- Joins a palletizing robot's wrist casting, the reducer below it and the motor above it, all on one vertical axis.
- Datum: the casting's underside, up positive. Angles run from the sideways axis.
- Casting: bore 200 from 0 to +25, clear 238 above, and 216 from +119; eight M8 threads on a 224 circle from 22.5°; two 12 mm pins on that circle, a round one in front and a diamond pin behind.
- Reducer: flange face at -48, 189 outside; pilot 160 rising 24 above it, and inside that the turning carrier, 130 across, rising 28; twelve M8 on 174 from 15°.
- Motor: face at +36, spigot 110, flange 166 across, four M8 on 145 at 45°.
- A 38 mm gear hub joins the two. Grease must stay below; the motor's room is full of clean air.
- A sheet-metal box stands on top at +121, with four M6 on 186 at 45°.
- A 6 mm gauge hole in front, at -36, pairs with one in the tool flange below; a bridge gauge enters both when the encoder is mastered.
- Carries 1,800 N hanging load and 1,900 N m peak torque.
- 60 a year.

Reducer and motor must share one axis, so a single piece holds both pilots. It is turned from 6061-T6, which keeps the wrist light, and then drilled.

A collar of 246 × 16 mm bears on the casting's underside. At its 224 mm screw circle the peak torque is 1,900 / 0.112 = 17 kN, shared by eight M8 screws; their heads are sunk 8 mm. Two reamed holes take the pins. The body above the collar is 199.8 mm, so the bore only guides it.

Below, a 160 mm bore 34 mm deep leaves 10 mm of grease room over the reducer's case and 6 mm over its carrier. The web above it has a 52 mm bore for a shaft seal on the 38 mm hub, and is thick enough for blind motor threads 22 mm deep. Two M10 × 1 holes fill and drain the grease.

The sleeve round the motor is 172 mm inside, which clears the motor's flange by 3 mm a side. Its 13 mm wall takes the box's M6 threads.

The part in CadQuery (millimetres):

```python
"""Gear housing. z points up and forward is -Y; the casting's underside, the brief's datum, lies at z = -71."""

import math
import cadquery as cq

POINT = 0.3  # height of a 118 degree drill point, in diameters
LEAD = 1  # lead-in chamfer
LOOSE = 0.2
DOWEL = (12, 24)  # ISO 2338
GAUGE = (6, 9)  # diameter and depth of the hole for the bridge gauge, with which the encoder is mastered
PITCH = {4: 0.7, 5: 0.8, 6: 1, 8: 1.25, 10: 1.5, 12: 1.75, 16: 2, 20: 2.5}
CLEAR = {4: 4.5, 5: 5.5, 6: 6.6, 8: 9, 10: 11, 12: 13.5, 16: 17.5, 20: 22}
MOTOR_SPIGOT, MOTOR_CIRCLE = 110, 145
ROLL_OUTSIDE, ROLL_PILOT, ROLL_FLANGE = 189, 160, (24, 46)
ROLL_CIRCLE, ROLL_COUNT, ROLL_HUB_D, ROLL_MOTOR_AT = 174, 12, 38, 130
BOWL_Z = (-71, -46, 42)
WELL_D, WELL_BORE, WELL_TOP, WELL_CIRCLE = 200, 172, 50, 186
WELL_FLANGE, WELL_FLANGE_CIRCLE = (246, 16), 224
ROLL_Z = -165


def level(up, way=1):
    return cq.Workplane(cq.Plane(origin=(0, 0, up), xDir=(1, 0, 0), normal=(0, 0, way)))


def outward(z, r, angle):
    """A place that looks outward from the Z axis."""
    x, y = math.cos(math.radians(angle)), math.sin(math.radians(angle))
    plane = cq.Plane(origin=(r * x, r * y, z), xDir=(0, 0, 1), normal=(x, y, 0))
    return cq.Workplane(plane).pushPoints([(0, 0)])


def ring(plane, circle, count, start=0):
    return plane.polarArray(circle / 2, start, 360, count)


def turned(profile):
    """A profile of (radius, z) revolved about the Z axis."""
    return cq.Workplane("XZ").polyline(profile).close().revolve(360, (0, 0, 0), (0, 1, 0))


def drill(places, kind, d, depth, pitch=None):
    """The tools that cut a set of holes."""
    r = d / 2
    profile = [(0, LEAD), (r, LEAD), (r, -depth), (0, -depth - POINT * d * (kind != "spot"))]
    if kind == "tap":
        pitch = pitch or PITCH[d]
        core, foot = r - pitch / 2, depth + 3 * pitch
        profile[3:] = [(core, -depth), (core, -foot), (0, -foot - 2 * POINT * core)]
    if kind == "ream":
        profile[1:2] = [(r + LEAD, LEAD), (r + LEAD, 0), (r, -LEAD)]
    tool = turned(profile).val()
    return places.eachpoint(lambda place: tool.moved(place), useLocalCoordinates=True)


CASE_4_Z, MOTOR_4_Z = ROLL_Z + ROLL_FLANGE[1], ROLL_Z + ROLL_MOTOR_AT
WELL_FOOT = BOWL_Z[0] - WELL_FLANGE[1]
ROLL_SEAL = (ROLL_HUB_D, 52, 7)
GEAR_HOUSING = [
    (ROLL_PILOT / 2 + LEAD, CASE_4_Z),
    (ROLL_OUTSIDE / 2, CASE_4_Z),
    (ROLL_OUTSIDE / 2 + 0.5, CASE_4_Z + 0.5),
    (ROLL_OUTSIDE / 2 + 0.5, WELL_FOOT),
    (WELL_FLANGE[0] / 2 - 6, WELL_FOOT),
    (WELL_FLANGE[0] / 2, WELL_FOOT + 6),
    (WELL_FLANGE[0] / 2, BOWL_Z[0]),
    ((WELL_D - LOOSE) / 2, BOWL_Z[0]),
    ((WELL_D - LOOSE) / 2, BOWL_Z[1]),
    (WELL_D / 2 - 1, BOWL_Z[1] + 3),
    (WELL_D / 2 - 1, WELL_TOP - 0.5),
    (WELL_D / 2 - 1.5, WELL_TOP),
    (WELL_BORE / 2 + LEAD, WELL_TOP),
    (WELL_BORE / 2, WELL_TOP - LEAD),
    (WELL_BORE / 2, MOTOR_4_Z),
    (MOTOR_SPIGOT / 2 + LEAD, MOTOR_4_Z),
    (MOTOR_SPIGOT / 2, MOTOR_4_Z - LEAD),
    (MOTOR_SPIGOT / 2, MOTOR_4_Z - 7),
    (ROLL_SEAL[1] / 2 + LEAD, MOTOR_4_Z - 7),
    (ROLL_SEAL[1] / 2, MOTOR_4_Z - 7 - LEAD),
    (ROLL_SEAL[1] / 2, CASE_4_Z + 34),
    (ROLL_PILOT / 2, CASE_4_Z + 34),
    (ROLL_PILOT / 2, CASE_4_Z + LEAD),
]
GEAR_HOUSING_HOLES = {
    "case": drill(ring(level(CASE_4_Z, way=-1), ROLL_CIRCLE, ROLL_COUNT, 15), "tap", 8, 22),
    "heads": drill(ring(level(WELL_FOOT, way=-1), WELL_FLANGE_CIRCLE, 8, 22.5), "spot", 15, 8),
    "flange": drill(ring(level(WELL_FOOT + 8, way=-1), WELL_FLANGE_CIRCLE, 8, 22.5), "drill", CLEAR[8], WELL_FLANGE[1] - 7),
    "dowels": drill(ring(level(BOWL_Z[0]), WELL_FLANGE_CIRCLE, 2, 90), "ream", DOWEL[0] + 0.02, WELL_FLANGE[1] + 2),
    "motor": drill(ring(level(MOTOR_4_Z), MOTOR_CIRCLE, 4, 45), "tap", 8, 22),
    "box": drill(ring(level(WELL_TOP), WELL_CIRCLE, 4, 45), "tap", 6, 14),
    "grease 60": drill(outward(WELL_FOOT - 6, ROLL_OUTSIDE / 2 + 0.5, 60), "tap", 10, 18, 1),
    "grease 180": drill(outward(WELL_FOOT - 6, ROLL_OUTSIDE / 2 + 0.5, 180), "tap", 10, 18, 1),
    "gauge": drill(outward(CASE_4_Z + 12, ROLL_OUTSIDE / 2 + 0.5, -90), "ream", *GAUGE),
}

result = turned(GEAR_HOUSING)
for holes in GEAR_HOUSING_HOLES.values():
    result = result.cut(holes)
```
